A toy car's driven axle also has to turn a slow display rotor. This part sits on the axle and drives a small gear above it, once for every ten turns of the axle.

- Axle: 2.5 mm diameter up to a step, 2.0 mm beyond. It is knurled on the 2.5 mm stretch, and the part goes on from the thin end.
- The step lies 3 mm to the left of the driven gear's centre line.
- Driven gear: 10 straight teeth, module 0.5, 20°, profile shift +0.35, tip radius 3.1 mm. Its axis crosses 5.2 mm above the axle's.
- The axle floats 0.5 mm endways.
- 300 rpm, dry. With the rotor held, the stalled motor puts 1.7 mN m on the axle.
- Make 100,000 a year.

Ten to one against a 10-tooth gear means a single thread. Its lead is π × 0.5 = 1.57 mm and its pitch radius 2.525 mm, which fills the 5.2 mm between the axes. The lead angle is only 5.7°, so the pair locks if the rotor is pushed by hand.

The length is 9 mm. With 1.1 mm tapered at each end, 6.8 mm of full thread remains. That covers the gear's 6.2 mm diameter plus the axle's 0.5 mm of float.

I mould it in acetal, which runs dry. The tool parts along the axis, and a pin from each end forms the bore. The bore is 2.48 mm, a light press on the knurl, and steps down to 2.16 mm 1.5 mm before the far end. That step stops on the axle's shoulder, so the worm is centred under its gear without a gauge. About 0.7 mm of wall remains under the thread.

The model, in build123d:

```python
"""Worm. One right-hand start; at z = 0 the thread's groove faces +x. The step in its bore stops on the axle's barrel.

z runs along the axle to the left, from the driven gear's centre line; +x points up at that gear.
"""

from math import pi, radians, tan
from build123d import *

REAR_R = 18.5
AXIS_Z = 34.7                       # height of the display rotor's axis, as REAR_R is the axle's
STEEL_GRIP = 0.02
TURBINE_MODULE, PINION_TEETH, COUNTER_TEETH, ROTOR_TEETH = 0.5, 10, 22, 22
SHIFT, BACKLASH, PRESSURE_ANGLE = 0.35, 0.06, 20        # the shift is the driven gear's; the worm's pitch radius is smaller by it
AXLE_D = 2
ORANGE_X = -20.8
COUNTER = (0, AXIS_Z - TURBINE_MODULE * (COUNTER_TEETH + ROTOR_TEETH) / 2)      # the driven gear's shaft: its place across the car, and its height
BARREL_D, BARREL_X = 2.5, (ORANGE_X, 3)     # the axle's thick stretch, from its right end to its left, where the worm stops
WORM_L, WORM_LEAD, WORM_R = 9, pi * TURBINE_MODULE, COUNTER[1] - REAR_R - TURBINE_MODULE * (PINION_TEETH / 2 + SHIFT)


def face(points):
    return Face(Wire.make_polygon(points))


def turned(profile, origin=(0, 0, 0), along=(0, 0, 1)):
    """A profile of (radius, height) revolved about an axis."""
    plane = Plane(origin, z_dir=along)
    return Solid.revolve(face([plane.from_local_coords((r, 0, h)) for r, h in profile]), 360, Axis(origin, along))


def round_z(centre, *steps):
    """An upright round body, through (radius, z) steps."""
    return turned([(0, steps[0][1]), *steps, (0, steps[-1][1])], (*centre, 0))


def bore_steps(d, start, end, lead_in=0.15):
    """Steps of a bore with a lead-in at its start."""
    lead = lead_in if end > start else -lead_in
    return (d / 2 + 0.12, start), (d / 2, start + lead), (d / 2, end)


tip, root, end = WORM_R + TURBINE_MODULE, WORM_R - 1.1 * TURBINE_MODULE, WORM_L / 2
turns = int(end / WORM_LEAD) + 1

def half(r):
    return WORM_LEAD / 4 + BACKLASH / 2 + (r - WORM_R) * tan(radians(PRESSURE_ANGLE))

section = face([Vector(r, 0, side * half(r)) for r, side in ((root, -1), (tip + 0.2, -1), (tip + 0.2, 1), (root, 1))])
groove = Solid.sweep(section, Wire(Edge.make_helix(WORM_LEAD, WORM_LEAD, WORM_R)), is_frenet=True)
with BuildPart() as part:
    add(round_z((0, 0), (root - 0.05, -end), (tip, 1.1 - end), (tip, end - 1.1), (root - 0.05, end)).rotate(Axis.Z, 90))
    for k in range(-turns, turns):
        add(groove.translate((0, 0, k * WORM_LEAD)), mode=Mode.SUBTRACT)
    add(round_z((0, 0), *bore_steps(BARREL_D - STEEL_GRIP, -end, BARREL_X[1]), (AXLE_D / 2 + 0.08, BARREL_X[1]), (AXLE_D / 2 + 0.08, end)), mode=Mode.SUBTRACT)

result = part.part
```
